On top of a pool robot a vane senses travel: drag lays it back, a float rights it. Leaning 15 degrees or more, it must hook a post and stop the turning head; nearly upright, it must let go. Seen from above the head turns anticlockwise, and the vane's pivot boss moves away from the side to which the vane leans. Measure x from the head's axis and height from the vane's horizontal pivot. The pivot boss ends at x = 75 mm. Its face has a recess 6 mm deep, 3 to 5.8 mm in radius and 210 degrees long with its middle at the top, to limit the swing to 60 degrees. A knurled 6 mm pin comes through to x = 85.9 mm. The posts are 10 mm thick, centred at x = 100 mm, their tops at -1 mm, and push with up to 0.6 N. The float is a 50 mm disc lifting 0.12 N, with two 22 degree lugs of 27.4 mm radius on the side to which the vane leans and a 54 mm flange on the other, 2.3 mm apart; it locks by a 30 degree twist. Height limit 150 mm; 30,000 a year.

With only 0.12 N of lift to right it, the vane must not add weight in water. Polypropylene floats, and moulding gives blade, hub and claw in one piece.

The blade leans inward from the hub, so the float sits 3.5 mm from the head's axis and 88.5 mm up. Drag and lift then act over the robot's middle. A 2.2 mm web with a 5 mm thick rim keeps it light and stiff. A 150 degree lug in the 210 degree recess gives the 60 degree swing.

The claw stands 7 to 9 mm from the pivot, its end 0.3 mm above it, and so clears the posts by 1.3 mm when upright. At 15 degrees it dips 9 sin 15 - 0.3 cos 15 = 2.0 mm, 1 mm below their tops. A 40 degree bevel on its end turns the post's push into lift as the vane rises.

The float's lugs enter two notches and click past pips 0.55 mm high. Behind these the web is thinned by 0.6 mm so that it can give.

CAD program (CadQuery, mm):

```python
"""Vane. It lies in the xy plane, y up and z toward the side to which drag lays it; its axis is x."""

import math
import cadquery as cq

DRAFT = 0.7
SHUT_DRAFT = 3  # where the mould's halves shut on each other
BARREL_R, BARREL_ROOT, BARREL_X, VANE_HUB_X, FINGER_X = 7, 60, 75, 88, 98.5
FINGER_LIFT, CLAW_R, CLAW_T = 3, 7, 2  # the finger is hollow underneath; its claw stands 2 mm proud of the hub
CLAW_LIFT, CLAW_BEVEL_H, CLAW_BEVEL = 0.3, 2, 40  # heights of the claw's end and of its bevel's top above the axis, and the bevel's angle
VANE_PIN_D, VANE_PIN_L, VANE_PIN_X = 6, 26, BARREL_ROOT - 0.1  # pressed home, the pin leaves the vane 0.4 of end play
STOP_FROM, STOP_SPAN, STOP_DEPTH = -105, 150, 6  # the stop lug; two degrees past its end the blade lands on the head's roof
VANE_WEB, VANE_RIM, VANE_RIM_W = 2.2, 5, 2
VANE_EDGE = ((84, 5), (79, 32), (69.5, 60), (54.5, 82.5), (32, 104), (14, 116), (0, 119.5), (-14, 117), (-24.5, 109), (-31, 95), (-29, 78), (-18, 62), (0.5, 52.5), (23, 49), (41, 41), (60, 23.5), (72, 7.6))
FLOAT_AT = (3.5, 88.5)
FLOAT_R = 25
FLOAT_LUG_ANGLE, FLOAT_LUG_SPAN, FLOAT_LUG_R, FLOAT_TWIST, CATCH_R = 82, 22, 27.4, 30, 29.2
PIP_ANGLE, PIP_RELIEF_R, PIP_RELIEF_SPAN, PIP_RELIEF = FLOAT_LUG_SPAN / 2 + 2.7, FLOAT_R + 2.3, 60, 0.6  # from the lug's middle; the room behind each pip


def lean(height, angle=DRAFT):
    return abs(height) * math.tan(math.radians(angle))


def polar(radius, angle):
    return radius * math.cos(math.radians(angle)), radius * math.sin(math.radians(angle))


def drafted(x0, x1, y0, y1, radius, root, tip, angle=DRAFT):
    """A round-cornered block that has its size at the tip and is wider at the root."""
    wide, narrow = [
        cq.Sketch().rect(x1 - x0 + 2 * grow, y1 - y0 + 2 * grow).vertices().fillet(radius + grow)
        for grow in (lean(tip - root, angle), 0)
    ]
    return (
        cq.Workplane("XY", origin=((x0 + x1) / 2, (y0 + y1) / 2, root))
        .placeSketch(wide, narrow.moved(cq.Location(cq.Vector(0, 0, tip - root))))
        .loft(ruled=True)
    )


def sector(plane, r0, r1, start, span, inset=0):
    """The outline of a ring's sector on a workplane, with all its sides moved in by inset."""
    ends = []
    for r in (r0 + inset, r1 - inset):
        trim = math.degrees(math.asin(inset / r))
        ends.append([polar(r, start + trim + (span - 2 * trim) * t) for t in (0, 0.5, 1)])
    inner, outer = ends
    return (
        plane.moveTo(*inner[0])
        .threePointArc(inner[1], inner[2])
        .lineTo(*outer[2])
        .threePointArc(outer[1], outer[0])
        .close()
    )


def turn(*corners):
    """A half section (radius, height) revolved about the vane's axis."""
    return (
        cq.Workplane("XY")
        .polyline([(height, radius) for radius, height in corners])
        .close()
        .revolve(360, (0, 0, 0), (1, 0, 0))
    )


def bore(d, mouth, end, lead=0.4):
    """A hole's body with a lead-in at its mouth."""
    r = d / 2
    return turn((0, mouth), (r + lead, mouth), (r, mouth + lead), (r, end), (0, end))


def finger_hollow():
    # its sides lean as the mould's shut-off does, and its top is the claw's face with its bevel
    top, out = CLAW_R + lean(CLAW_BEVEL_H, CLAW_BEVEL), 3 * BARREL_R
    above = (
        cq.Workplane("YZ", origin=(BARREL_X, 0, 0))
        .polyline([(0, top), (CLAW_BEVEL_H, CLAW_R), (out, CLAW_R), (out, out), (0, out)])
        .close()
        .extrude(FINGER_X)
    )
    return drafted(
        VANE_HUB_X + lean(top, SHUT_DRAFT), FINGER_X + 2, -2 * BARREL_R, FINGER_LIFT, 0.3, -2 * BARREL_R, top, SHUT_DRAFT
    ).cut(above)


x, y = FLOAT_AT
hub_x = BARREL_X + 0.3


def both_lugs(body):
    """A body and its twin on the other side of the float."""
    return body.union(body.rotate((x, y, 0), (x, y, 1), 180))


def slab(r0, r1, start, span, z0, z1):
    """A sector from z0 to z1 at each of the float's lugs; start is measured from the lug's middle."""
    plane = cq.Workplane("XY", origin=(x, y, z0))
    return both_lugs(sector(plane, r0, r1, FLOAT_LUG_ANGLE + start, span).extrude(z1 - z0))


edge = cq.Workplane("XY").spline(VANE_EDGE)
curve = edge.val()
vane = (
    edge.lineTo(hub_x + 0.3, VANE_EDGE[-1][1])
    .lineTo(hub_x + 0.3, VANE_EDGE[0][1])
    .close()
    .extrude(VANE_RIM / 2, both=True)
)

# a sunk panel on each side leaves a rim
inner = []
for k in range(1, 60):
    at, along = curve.positionAt(k / 60), curve.tangentAt(k / 60)
    inner.append((at.x - along.y * VANE_RIM_W, at.y + along.x * VANE_RIM_W))
for side in (-1, 1):
    panel = cq.Workplane("XY", origin=(0, 0, side * VANE_WEB / 2)).spline(inner).close()
    vane = vane.cut(panel.extrude(side * (VANE_RIM - VANE_WEB / 2)))

# hub and finger
vane = vane.union(
    turn((0, hub_x), (BARREL_R, hub_x), (BARREL_R, FINGER_X - 3), (BARREL_R - 2.5, FINGER_X - 0.06), (0, FINGER_X))
)
stop = (VANE_PIN_D / 2 + 0.3, BARREL_R - 1.5, STOP_FROM, STOP_SPAN)
stop_root = sector(cq.Workplane("YZ", origin=(hub_x, 0, 0)), *stop)
stop_lug = sector(stop_root.workplane(offset=-STOP_DEPTH), *stop, inset=lean(STOP_DEPTH)).loft(ruled=True)
vane = vane.union(stop_lug)

# The claw clears the posts while the vane is upright. Once it dips, a post slides under the finger and meets it square.
# As the vane rises, the post bears on the bevel, and the head's torque helps the float against the friction of pin and post.
claw = (
    turn(
        (0, VANE_HUB_X - 5),
        (BARREL_R - 1, VANE_HUB_X - 5),
        (CLAW_R + CLAW_T, VANE_HUB_X),
        (CLAW_R + CLAW_T, FINGER_X - 0.3),
        (0, FINGER_X - 0.3),
    )
    .edges("%CIRCLE")
    .filter(lambda e: abs(e.Center().x - VANE_HUB_X) < 0.1)
    .fillet(2)
    .edges(">X")
    .fillet(1)
    .intersect(drafted(BARREL_X, FINGER_X + 2, CLAW_LIFT, FINGER_LIFT + 2.5, 0.5, 0, 2 * CLAW_R))
)
vane = vane.union(claw).cut(finger_hollow())
vane = vane.cut(bore(VANE_PIN_D - 0.08, hub_x, VANE_PIN_X + VANE_PIN_L, 0.3))

# bayonet for the float: two notches, and a catch and a pip for each lug
web_top = VANE_WEB / 2
vane = (
    vane.cut(cq.Workplane("XY", origin=(x, y, -VANE_RIM)).circle(FLOAT_R + 0.3).extrude(2 * VANE_RIM))
    .cut(cq.Workplane("XY", origin=(x, y, web_top)).circle(FLOAT_LUG_R + 0.2).extrude(VANE_RIM - web_top))
    .cut(slab(FLOAT_R - 1, FLOAT_LUG_R + 0.3, FLOAT_TWIST - FLOAT_LUG_SPAN / 2 - 1, FLOAT_LUG_SPAN + 2, -VANE_RIM, VANE_RIM))
    .union(slab(FLOAT_R + 0.5, CATCH_R, -FLOAT_LUG_SPAN / 2 - 4, 3.8, web_top, web_top + 2.8))
    .union(slab(FLOAT_LUG_R + 0.3, CATCH_R, -FLOAT_LUG_SPAN / 2 - 4, FLOAT_LUG_SPAN, web_top, web_top + 2.8))
    # behind the pip the web stands off the float's flange, so that it springs back as the lug passes
    .cut(slab(FLOAT_R - 1, PIP_RELIEF_R, PIP_ANGLE - PIP_RELIEF_SPAN / 2, PIP_RELIEF_SPAN, -VANE_RIM, PIP_RELIEF - web_top))
)
pip_x, pip_y = polar(FLOAT_R + 1.5, FLOAT_LUG_ANGLE + PIP_ANGLE)
pip = cq.Workplane(obj=cq.Solid.makeCone(1.1, 0.3, 0.55, cq.Vector(x + pip_x, y + pip_y, web_top)))
vane = vane.union(both_lugs(pip))

result = vane
```
